- Carries blood under a drone. One person slides it in from behind and carries it by hand; 4 kg loaded.
- Datum: x from the middle plane, y with the nose to −y, z from the ground.
- Hull above: foot at z = 171, 186 mm wide, from y = −102 to 150. The box should continue its shape.
- Rails: grooves open inward at x = ±76.5, 4.5 mm deep, floor at z = 172.5, rounded front end centred at y = −82. The right one (+x) is 3.5 mm high, the left (−x) 5 mm.
- Rails have locking holes above (±85, 161) for M6 spring plungers.
- Contents: a foam liner 142 x 226 x 90 mm, lifted out for washing.
- Lid: 145 x 230 mm, centred at y = 27.5. Two front tongues, 24 x 5 x 3 mm, at x = ±40; two M3 thumb screws at (±40, 150).
- Landings at 3 g; showers; 30 a year.

Runners, handle, lugs and keepers all belong on one thin shell. In PA12 powder they grow with it, and no mould has to be paid for by 30 boxes a year.

The deck matches the hull's foot. The walls are 2 mm thick and taper to a floor 146 mm wide, just enough for the liner. A collar under the deck's mouth holds the liner with 0.5 mm of play at each side.

The runners' lips are 3.1 mm thick on the right and 4.6 mm on the left. The thick one can't enter the right groove, so the box goes in one way round. Both taper at the nose, to find the rails by feel. At 3 g each carries about 60 N along 220 mm.

The handle leaves 96 x 30 mm for a hand. Two 10 mm ribs inside the rear wall take its roots up to the deck, since the wall alone would flex. Lugs behind the deck take the plungers. Two keepers hold the lid's tongues, two bosses its screws, and a 4 mm hole drains the floor.

Screws and plungers turn in pressed-in inserts, M3 x 5 in the bosses and M6 x 10 in the lugs. The lugs' bores are 8 mm, since 7 mm would be 1 mm too small for a common M6 insert. The lugs' round ends are 15 mm across, which leaves 3.5 mm of plastic round the insert; 12 mm would leave only 2 mm.

The part in CadQuery (millimetres):

```python
"""Cargo box."""

import cadquery as cq

SKIN = 1.6
HULL_FOOT = [(93, -102), (93, 150)]
SHELL_PLAY = 0.3
BOX_TOP, BOX_Z, BOX_WALL = 168, 74, 2
BOX_FOOT = [(73, -88), (73, 143)]
BOX_Y = (BOX_FOOT[0][1] + BOX_FOOT[1][1]) / 2
HANDLE_Z, HANDLE_SIZE, HANDLE_BAR, HANDLE_RIB_Z = 135, (96, 30), 10, 90
LINER_SIZE = (142, 226, 90)
LINER_PLAY = 0.5
LID_SIZE = (145, 230)
LID_EAR_T = 3
LID_SCREW_X = 40
TONGUE_SIZE = (24, 5)
RAIL_X = 83.5
RAIL_W = 14
RAIL_Z = 169
GROOVE_H = {"right": 3.5, "left": 5}  # unequal, so that the box goes in one way round only
GROOVE_FLOOR, GROOVE_DEPTH, GROOVE_END = 3.5, 4.5, -82
RUNNER_REAR, RUNNER_WEB, RUNNER_PLAY, RUNNER_TAPER = 138, 3.2, 0.4, (2.6, 15)
LATCH_Y = 161
LATCH_LUG = 10
GROOVE_Z = RAIL_Z + GROOVE_FLOOR
LINER_Z = BOX_Z + BOX_WALL
POST_X = 85


def both_sides(points):
    """Points on the +x side, then their mirror images: a closed outline."""
    return [*points, *[(-x, *rest) for x, *rest in reversed(points)]]


def pair(x, y=0):
    return [(-x, y), (x, y)]


def crystal(wall=0):
    """The box's tapered block, or the block a wall's thickness inside it."""
    (top_x, top_front), (_, top_rear) = HULL_FOOT
    (foot_x, foot_front), (_, foot_rear) = BOX_FOOT
    across = cq.Workplane("XZ").polyline(both_sides([(top_x, BOX_TOP), (foot_x, BOX_Z)])).close()
    along = (
        cq.Workplane("YZ")
        .polyline([(top_front, BOX_TOP), (top_rear, BOX_TOP), (foot_rear, BOX_Z), (foot_front, BOX_Z)])
        .close()
    )
    if wall:
        across = across.offset2D(-wall, "intersection")
        along = along.offset2D(-wall, "intersection")
    return across.extrude(500, both=True).intersect(along.extrude(500, both=True))


LID_SCREWS, TONGUES = pair(LID_SCREW_X, HULL_FOOT[1][1]), pair(LID_SCREW_X, BOX_Y - LID_SIZE[1] / 2)


def level(z):
    return cq.Workplane("XY", origin=(0, 0, z))


def rounds(points, d, z0, z1):
    return level(z0).pushPoints(points).circle(d / 2).extrude(z1 - z0)


def box_runner(side, groove):
    """A web on the box's deck and a lip that slides in the rail's groove, both tapered at the nose."""
    face, lip, (taper, run) = RAIL_X - RAIL_W / 2 - RUNNER_PLAY, groove - RUNNER_PLAY, RUNNER_TAPER
    back, nose = face - RUNNER_WEB, GROOVE_END - lip / 2

    def plan(outer):
        return [(side * x, y) for x, y in [(back, nose), (outer - taper, nose), (outer, nose + run), (outer, RUNNER_REAR), (back, RUNNER_REAR)]]

    web = level(BOX_TOP).polyline(plan(face)).close().extrude(GROOVE_Z + lip - BOX_TOP)
    return (
        cq.Workplane("YZ")
        .center(RUNNER_REAR, GROOVE_Z + lip / 2)
        .slot2D(2 * (RUNNER_REAR - GROOVE_END) + lip, lip)
        .extrude(RAIL_X, both=True)
        .intersect(level(GROOVE_Z).polyline(plan(face + GROOVE_DEPTH)).close().extrude(lip))
        .union(web)
    )


rear, mouth = HULL_FOOT[1][1], [size + 2 * LINER_PLAY for size in LINER_SIZE[:2]]

grip = (
    cq.Workplane("XY")
    .box(HANDLE_SIZE[0], 2 * HANDLE_SIZE[1], HANDLE_BAR, centered=(True, True, False))
    .edges("|Z")
    .fillet(HANDLE_BAR)
)
handle = (
    cq.Workplane("XY")
    .box(HANDLE_SIZE[0] + 2 * HANDLE_BAR, 2 * (HANDLE_SIZE[1] + HANDLE_BAR), HANDLE_BAR, centered=(True, True, False))
    .edges("|Z")
    .fillet(2 * HANDLE_BAR)
    .cut(grip)
    .faces("|Z")
    .edges()
    .fillet(2)
    .translate((0, rear, HANDLE_Z))
)

# between rear wall and liner, they carry the handle's roots up to the deck
ribs = (
    level(HANDLE_RIB_Z)
    .pushPoints(pair((HANDLE_SIZE[0] + HANDLE_BAR) / 2, BOX_Y + mouth[1] / 2 + HANDLE_BAR / 2))
    .rect(HANDLE_BAR, HANDLE_BAR)
    .extrude(BOX_TOP - HANDLE_RIB_Z)
    .intersect(crystal(BOX_WALL / 2))
)

box = crystal().union(handle).cut(crystal(BOX_WALL)).union(ribs)

# a collar under the deck locates the liner
deck = level(BOX_TOP).center(0, BOX_Y)
box = box.union(deck.rect(mouth[0] + 2 * SKIN, mouth[1] + 2 * SKIN).extrude(-6))
box = box.cut(level(BOX_TOP).center(0, BOX_Y).rect(*mouth).extrude(-6))

# Runners, latch lugs, the lid's two keepers and two screw bosses, and a drain
box = box.union(box_runner(1, GROOVE_H["right"])).union(box_runner(-1, GROOVE_H["left"]))

lug_root = LATCH_Y - rear + 8
box = box.union(level(BOX_TOP).pushPoints(pair(POST_X - 1, LATCH_Y)).slot2D(2 + 15, 15).extrude(-LATCH_LUG))
box = box.union(
    level(BOX_TOP).pushPoints(pair(POST_X - 1, LATCH_Y - lug_root / 2)).rect(14, lug_root).extrude(-LATCH_LUG)
)

keepers = (
    level(BOX_TOP)
    .pushPoints([(x, y - SHELL_PLAY - (TONGUE_SIZE[1] + 2) / 2) for x, y in TONGUES])
    .rect(TONGUE_SIZE[0] + 6, TONGUE_SIZE[1] + 2)
    .extrude(LID_EAR_T + 3)
)
slots = (
    level(BOX_TOP)
    .pushPoints([(x, y - SHELL_PLAY - TONGUE_SIZE[1] / 2) for x, y in TONGUES])
    .rect(TONGUE_SIZE[0] + 2 * SHELL_PLAY, TONGUE_SIZE[1])
    .extrude(LID_EAR_T + 0.2)
)
box = box.union(keepers).cut(slots)

box = box.union(rounds(LID_SCREWS, 9, BOX_TOP - 9, BOX_TOP))
box = box.cut(rounds(LID_SCREWS, 4, BOX_TOP - 9, BOX_TOP))
box = box.cut(rounds(pair(POST_X, LATCH_Y), 8, BOX_TOP - LATCH_LUG, BOX_TOP))  # for M6 inserts
box = box.cut(rounds([(0, BOX_FOOT[1][1] - 8)], 4, BOX_Z, LINER_Z))

result = box
```
